This is the fixed body of a powered exoskeleton joint, 600 a year. Heights run from the outer face of the joint's moving plate, which is 10 mm thick. On one axis the body holds a crossed roller bearing 120 x 15 mm at 11, with eight M5 screws on a 105 mm circle; a gear ring 70 x 7.5 mm at 30, with twelve M3 on 62 mm; a shaft seal 19 mm across at 42.6; a rotor bearing 21 x 5 mm at 46; and a motor stator 70 x 10 mm at 51, whose coils stand out 5 mm at each end. An end cap closes it at 70.5 with six M3 on 77 mm. A 10 mm carrier plate with an 84 mm bore sits at 37 to 47, held by four M6 on 105 mm. Places for 6 mm stop pins are needed at 65 mm radius, at the top and 42° to either side; a pin takes 1.65 kN. Gear grease must stay out of the motor.

Gear, bearings and motor share one axis, so the body is turned. The output bearing's seat, the gear ring's seat and the seal's seat are cut from one side, and the stator's bore and the rotor bearing's seat from the other. A casting would need all the same cuts, which is hard to justify at 600 a year. 6061-T6 keeps it light and cuts cleanly.

A wall across the middle parts grease from motor. It is 7.5 mm thick under the gear ring, which gives the M3 screws their thread. Their twelve holes run right through into the coils' cavity, so these screws must go in with thread lock, which also seals the holes against the grease. On the motor's side a ring-shaped cavity makes room for the coils. An O-ring recess under the output bearing closes the other way out.

The rim is 140 mm across. That leaves 10 mm of wall round the bearing, and 2 mm of metal on each side of the stop pins, which are held over 25 mm. Behind it the body steps down to an 84 mm pilot for the carrier and an 83 mm tube round the motor. A notch lets the leads out.

The model, in CadQuery:

```python
"""Joint housing."""

import math
import cadquery as cq

CARRIER = 10
RING_OD = 120
RING_WIDE = 15
RING_OUT_PCD = 105
RING_Z = 11
SPLINE_OD = 70
SPLINE_WIDE = 7.5
SPLINE_PCD = 62
SPLINE_Z = 30
STATOR_OD = 70
STATOR_Z = 51
BEARING_OD = 21
FRONT_BEARING_Z = 46
HOUSING, HOUSING_RIM, HOUSING_BACK, HOUSING_PILOT, HOUSING_TUBE, HOUSING_TOP, HOUSING_WALL_Z, HOUSING_BOSS = 140, 12, 37, 84, 83, 70.5, 45, 32
MOTOR_CAVITY = 68
LEAD_NOTCH = 10
LEAD_NOTCH_Z = 62
CAP_PCD = 77
CAP_THREAD = 7
O_RING, O_CORD, O_DEPTH = 92, 1.5, 1.15
STOP_RADIUS = 65
STOP_PIN = 6
SECOND_PIN = 42  # so far round, a second pin stops a hip at 18 degrees of extension
BEARING_SEAT = BEARING_OD + 0.02
SHAFT_SEAL = (19, 3)
SHAFT_SEAL_Z = 42.6
RING_TOP = RING_Z + RING_WIDE
SPLINE_TOP = SPLINE_Z + SPLINE_WIDE
HOUSING_GEAR_SIDE = [(RING_OD + 0.02, HOUSING_RIM, 0.5), (RING_OD + 0.02, RING_TOP), (O_RING + 2 * O_CORD, RING_TOP), (O_RING + 2 * O_CORD, RING_TOP + O_DEPTH), (88, RING_TOP + O_DEPTH),
                     (88, SPLINE_Z + 1), (SPLINE_OD + 0.02, SPLINE_Z + 1, 0.5), (SPLINE_OD + 0.02, SPLINE_TOP), (54, SPLINE_TOP), (54, SPLINE_TOP + 1), (24, SPLINE_TOP + 1), (24, SHAFT_SEAL_Z), (SHAFT_SEAL[0], SHAFT_SEAL_Z, 0.3)]
HOUSING_MOTOR_SIDE = [(STATOR_OD + 0.05, HOUSING_TOP, 0.5), (STATOR_OD + 0.05, STATOR_Z), (BEARING_SEAT, STATOR_Z, 0.3), (BEARING_SEAT, FRONT_BEARING_Z), (SHAFT_SEAL[0], FRONT_BEARING_Z)]
HOUSING_OUTSIDE = [(HOUSING_TUBE, HOUSING_TOP, 0.3), (HOUSING_TUBE, HOUSING_BACK + CARRIER + 1), (HOUSING_PILOT - 0.03, HOUSING_BACK + CARRIER), (HOUSING_PILOT - 0.03, HOUSING_BACK),
                   (HOUSING, HOUSING_BACK, 0.5), (HOUSING, HOUSING_RIM, 0.5)]
PITCH = {3: 0.5, 4: 0.7, 5: 0.8, 6: 1, 8: 1.25, 10: 1.5, 12: 1.75}  # ISO metric coarse


def polar(radius, angle):
    return radius * math.cos(math.radians(angle)), radius * math.sin(math.radians(angle))


def circle_of(pcd, count, start=0):
    return [polar(pcd / 2, start + 360 * k / count) for k in range(count)]


def holes(d, z0, z1, at):
    return cq.Workplane("XY", origin=(0, 0, z0)).pushPoints(at).circle(d / 2).extrude(z1 - z0)


def chamfered(steps):
    """A closed turned outline with its chamfers drawn out."""
    spots, out = [cq.Vector(p[0] / 2, p[1]) for p in steps], []
    for k, (p, here) in enumerate(zip(steps, spots)):
        near = [here + (other - here).normalized() * p[2] for other in (spots[k - 1], spots[(k + 1) % len(spots)])] if len(p) > 2 else [here]
        out += [(v.x, v.y) for v in near]
    return out


def stop_pins(*angles):
    """Places of a joint's stop pins, so far to the rear of the top."""
    return [polar(STOP_RADIUS, 90 - angle) for angle in angles]


HOUSING_PINS = stop_pins(0, SECOND_PIN, -SECOND_PIN)
RING_SCREWS = circle_of(RING_OUT_PCD, 8, 22.5)
JOINT_SCREWS = circle_of(RING_OUT_PCD, 4, 45)
SPLINE_SCREWS = circle_of(SPLINE_PCD, 12)
CAP_SCREWS = circle_of(CAP_PCD, 6)

housing = (
    cq.Workplane("XZ")
    .polyline(chamfered([*HOUSING_GEAR_SIDE, *reversed(HOUSING_MOTOR_SIDE), *HOUSING_OUTSIDE]))
    .close()
    .revolve(360, (0, 0, 0), (0, 1, 0))
)

# room for the windings
windings = (
    cq.Workplane("XY", origin=(0, 0, HOUSING_WALL_Z))
    .circle(MOTOR_CAVITY / 2)
    .circle(HOUSING_BOSS / 2)
    .extrude(STATOR_Z - HOUSING_WALL_Z)
)

# way out for the motor's leads
lead_notch = cq.Workplane("XY", origin=(-LEAD_NOTCH / 2, -HOUSING_TUBE, LEAD_NOTCH_Z)).box(
    LEAD_NOTCH, HOUSING_TUBE, HOUSING_TOP - LEAD_NOTCH_Z, centered=False
)

# blind tapped holes: the thread, and the tap drill three pitches deeper
cap_threads = holes(3, HOUSING_TOP - CAP_THREAD, HOUSING_TOP, CAP_SCREWS)
cap_drills = holes(round(3 - PITCH[3] + 0.01, 1), HOUSING_TOP - CAP_THREAD - 3 * PITCH[3], HOUSING_TOP, CAP_SCREWS)

result = (
    housing.cut(windings)
    .cut(holes(5, RING_TOP, HOUSING_BACK, RING_SCREWS))
    .cut(holes(6, RING_TOP, HOUSING_BACK, JOINT_SCREWS))
    .cut(holes(3, SPLINE_TOP, HOUSING_WALL_Z, SPLINE_SCREWS))
    .cut(holes(STOP_PIN - 0.02, HOUSING_RIM, HOUSING_BACK, HOUSING_PINS))
    .cut(cap_threads)
    .cut(cap_drills)
    .cut(lead_notch)
)
```
